This panel closes the mower's top round a stop button and four keys. x runs back from the front axle, z up from the lawn.

- Covers end 0.5 mm outside a hexagon (227, ±42), (265, ±66), (317, ±30). Their crown, about z 245 in the middle, runs on over the panel.
- Four 2.9 mm tapping screws come up through a board, top z 227.6, at (238, ±20) and (281, ±42).
- A 1.5 mm silicone mat lies on the board and on a wall 2.6 to 5 mm inside the hexagon. The panel must seal it there. At each screw the mat has a collar with a 6.1 mm hole, to grip a post that stands on the board.
- Keys 10.3 mm across at the flange and 10 mm near the top, flange tops at z 234.55: (246, ±35), (264, ±48).
- Stop cap (250, ±18), (286, ±36), (304, ±23), with a 2 mm collar, top z 238, pushed up by 5 N. A notch through cap and collar, y ±10, open to the front and back to x 257.5, leaves room for the safety key's socket.
- A safety key's blade, 5.6 × 14 mm at x 252.2, needs a socket with its seat at z 246.

Rain reaches the mat. We need 50,000 a year.

Posts, rib, socket and openings all point up or down, so one moulding in PC, drawn along z, can carry them. PC also takes knocks from hands.

The skin is 2.3 mm thick and follows the crown. Round the stop cap it has a wall down to z 238. The opening is 0.5 mm larger than the cap all round, so the wall catches 1.5 mm of the collar and ends the upward stroke.

The key bosses stop at z 234.6, just clear of the key flanges, and their holes leave about 0.2 mm round each key.

A rib inside the edge reaches z 228.8. It presses the mat by 0.3 mm, a fifth of its thickness, onto the wall below. Four notches in the rib let out the rain that falls on the mat.

The safety key's socket guides the blade with 0.1 to 0.2 mm of play a side and flares at the top to help it in.

CAD program (CadQuery, mm):

```python
"""Keypad panel."""

import math
import cadquery as cq

SIDES = (-1, 1)  # left, right


def both(half):
    """A closed outline from the corners (x, y, radius) of its half on +y."""
    return [*half, *((x, -y, r) for x, y, r in reversed(half) if y)]


def pairs(spots):
    """Each spot (x, y, ...) on the left and on the right."""
    return [(x, side * y, *rest) for x, y, *rest in spots for side in (SIDES if y else (1,))]


def oblong(x0, x1, y0, y1, r):
    return [(x0, y0, r), (x1, y0, r), (x1, y1, r), (x0, y1, r)]


DOME_X = 143
DOME = [
    (137, 0.265, (76, 68, 8), (140, 194, 26), (307, 189, 32), (391, 70, 26), (425, 62, 12), 427),
    (161, 0.245, (77, 67, 8), (141, 193, 26), (305, 188, 32), (389, 68, 26), (422, 60, 12), 425),
    (180, 0.225, (78, 67, 8), (147, 191, 26), (298, 184, 32), (379, 64, 26), (415, 55, 12), 422),
    (195, 0.18, (82, 67, 8), (153, 159, 22), (296, 145, 36), (371, 63, 26), (411, 54, 12), 419),
    (224, 0.08, (121, 58, 8), (148, 94, 16), (306, 97, 40), (363, 60, 26), (405, 50, 12), 414),
    (238, 0.03, (136, 24, 8), (148, 44, 14), (314, 54, 40), (349, 41, 26), (385, 32, 12), 392),
    (241, 0.031, (220, 10, 6), (240, 20, 16), (305, 24, 40), (335, 19, 26), (352, 14, 8), 356),
]
DOME_PULLS = [1, 3, 3, 2, 2, 1.5, 1]
DOME_FROM = 0.6  # the panel lies well within the dome's upper part, from here to 1
SKIN = 2.3
KEYPAD = both([(227, 42, 8), (265, 66, 8), (317, 30, 8)])
STOP = both([(250, 18, 4), (286, 36, 5), (304, 23, 5)])
COLLAR_Z = 238
SAFETY_KEY, SAFETY_SEAT = oblong(247.4, 257, -9.5, 9.5, 1.5), 246  # it stands in a notch of the stop cap
SAFETY_X = 252.2
SAFETY_BLADE = (5.6, 14)
KEYS, KEY_SKIRT = pairs([(246, 35), (264, 48)]), 7
PAD_Z, PCB, MAT = 226, 1.6, 1.5
MAT_Z = PAD_Z + PCB + MAT
PAD_WELL = (2.6, 5)
PAD_SCREWS = pairs([(238, 20), (281, 42)])


def bends(corners, inset=0, z=0, slope=0):
    """For each rounded corner (x, y, radius), drawn in by inset, on the plane z + slope * x: where its arc starts, the corner, where the arc ends, and half its angle."""
    flat = [cq.Vector(x, y) for x, y, _ in corners]
    hand = math.copysign(1, sum(p.cross(q).z for p, q in zip(flat, flat[1:] + flat[:1])))
    points, radii, found = [], [], []
    for k, p in enumerate(flat):
        a, b = (p - flat[k - 1]).normalized(), (flat[(k + 1) % len(flat)] - p).normalized()
        q = p + cq.Vector(-a.y - b.y, a.x + b.x) * (hand * inset / (1 + a.dot(b)))
        points.append(cq.Vector(q.x, q.y, z + slope * q.x))
        radii.append(max(corners[k][2] - inset * math.copysign(1, a.cross(b).z * hand), 0.5))
    for k, (p, r) in enumerate(zip(points, radii)):
        a, b = (p - points[k - 1]).normalized(), (points[(k + 1) % len(points)] - p).normalized()
        half = a.getAngle(b) / 2
        found.append((p - a * (r * math.tan(half)), p, p + b * (r * math.tan(half)), half))
    return found


def outline(corners, inset=0, z=0, slope=0):
    """The closed wire through those corners."""
    found, edges = bends(corners, inset, z, slope), []
    for k, (start, corner, end, _) in enumerate(found):
        edges.append(cq.Edge.makeLine(found[k - 1][2], start))
        edges.append(cq.Edge.makeTangentArc(start, corner - start, end))
    return cq.Wire.assembleEdges(edges)


def bezier(points, pulls, t):
    """The point at t on a curve drawn toward its points by their pulls, and the pull there."""
    n = len(points) - 1
    shares = [math.comb(n, i) * t**i * (1 - t) ** (n - i) * pull for i, pull in enumerate(pulls)]
    total = sum(shares)
    spot = cq.Vector(0, 0, 0)
    for point, share in zip(points, shares):
        spot = spot + point * (share / total)
    return spot, total


def patch(points, pulls, across=10, up=30):
    """A smooth face over the upper part of a grid of points, drawn toward them by their pulls."""
    grid = []
    for j in range(up + 1):
        v = DOME_FROM + (1 - DOME_FROM) * j / up
        section = [bezier(column, weights, v) for column, weights in zip(zip(*points), zip(*pulls))]
        spots, weights = zip(*section)
        grid.append([bezier(spots, weights, i / across)[0] for i in range(across + 1)])
    return cq.Face.makeSplineApprox(grid, tol=2e-4, minDeg=3, maxDeg=8)


def blend(*wires):
    """The solid that runs straight from each outline to the next."""
    return cq.Solid.makeLoft(list(wires), True)


def taper(corners, z0, z1, inset, draft):
    """An outline at z0, drafted so that it narrows toward z1."""
    return blend(outline(corners, inset, z0), outline(corners, inset + abs(z1 - z0) * math.tan(math.radians(draft)), z1))


def peg(x, y, z0, z1, d, draft):
    """A round boss or hole, d across at z0, drafted so that it narrows toward z1."""
    high = z1 - z0
    return cq.Solid.makeCone(d / 2, d / 2 - high * math.tan(math.radians(draft)), high, cq.Vector(x, y, z0), cq.Vector(0, 0, 1))


def pilot(x, y, z0, z1, d):
    """A cored hole for a tapping screw, entered at z0; d is its size half-way down."""
    return peg(x, y, z0, z1, d + abs(z1 - z0) * math.tan(math.radians(0.6)), 0.6)


def contour(row, sink):
    z, slope, *corners, tail = row
    return both([*corners, (tail, 0, 1.2 * corners[-1][1])]), sink, z - slope * DOME_X - sink, slope


def dome(sink):
    """The upper part of the dome's surface, sunk by that much."""
    cage = [bends(*contour(row, sink)) for row in DOME]
    faces = [cq.Face.makeFromWires(outline(*contour(DOME[-1], sink)))]
    for k in range(len(cage[0])):
        faces.append(patch([[row[k - 1][2], row[k][0]] for row in cage], [[pull, pull] for pull in DOME_PULLS]))
        faces.append(patch([row[k][:3] for row in cage], [[pull, pull * math.cos(row[k][3]), pull] for row, pull in zip(cage, DOME_PULLS)]))
    # Faces are sewn to 1e-6 units: in metres, that closes seams of up to 0.001 mm
    return cq.Shell.makeShell([face.scale(0.001) for face in faces]).scale(1000)


def under(body, surface):
    """What lies of a body below a surface."""
    return min(body.split(surface).Solids(), key=lambda solid: solid.Center().z)


def cover_bosses(spots, surface, d=7.6):
    return [under(peg(x, y, z, z + 30, d, -0.6), surface) for x, y, z in spots]


def safety_blade(play=0):
    thick, wide = SAFETY_BLADE
    return oblong(SAFETY_X - thick / 2 - play, SAFETY_X + thick / 2 + play, -wide / 2 - play, wide / 2 + play, 1)


def make_keypad_panel():
    posts, rim = [(x, y, PAD_Z + PCB) for x, y in PAD_SCREWS], MAT_Z - MAT / 5
    middle = dome(SKIN / 2)

    # The skin is the middle one of the three layers
    block = cq.Solid.extrudeLinear(outline(KEYPAD, z=200), [], cq.Vector(0, 0, 60))
    layers = sorted(block.split(dome(0), dome(SKIN)).Solids(), key=lambda solid: solid.Center().z)
    panel = cq.Workplane(obj=layers[1])

    bosses = [
        under(taper(STOP, COLLAR_Z, 250, -2.4, -1), middle),
        *cover_bosses(posts, middle, 6.4),
        *cover_bosses([(x, y, PAD_Z + PCB + KEY_SKIRT) for x, y in KEYS], middle, 13.4),
    ]
    for boss in bosses:
        panel = panel.union(boss)

    holes = [
        taper(STOP, COLLAR_Z - 1, 260, -0.5, 0.6),
        *(peg(x, y, 230, 255, 10.8, 0.7) for x, y in KEYS),
        *(pilot(x, y, z - 1, z + 11, 2.4) for x, y, z in posts),
    ]
    for hole in holes:
        panel = panel.cut(hole)

    # The safety key's socket
    for z in (COLLAR_Z, SAFETY_SEAT):
        panel = panel.union(taper(SAFETY_KEY, SAFETY_SEAT - 3, z, 0, 0.6))
    panel = panel.cut(
        blend(
            outline(safety_blade(0.2), z=COLLAR_Z - 1),
            outline(safety_blade(0.1), z=SAFETY_SEAT - 3),
            outline(safety_blade(0.4), z=SAFETY_SEAT + 1),
        )
    )

    # The rib that squeezes the mat on the well's wall, with drains for the rain that falls on the mat
    rib = taper(KEYPAD, rim, 250, PAD_WELL[0] + 0.4, -0.6).cut(taper(KEYPAD, rim - 1, 251, PAD_WELL[1] - 0.5, 0.6))
    drains = [peg(x, y, rim - 1, rim + 3, 3.4, 3) for x, y in pairs([(230.8, 0), (265, 60.6), (313.2, 0)])]
    return panel.union(cq.Workplane(obj=under(rib, middle).cut(*drains)))


result = make_keypad_panel()
```
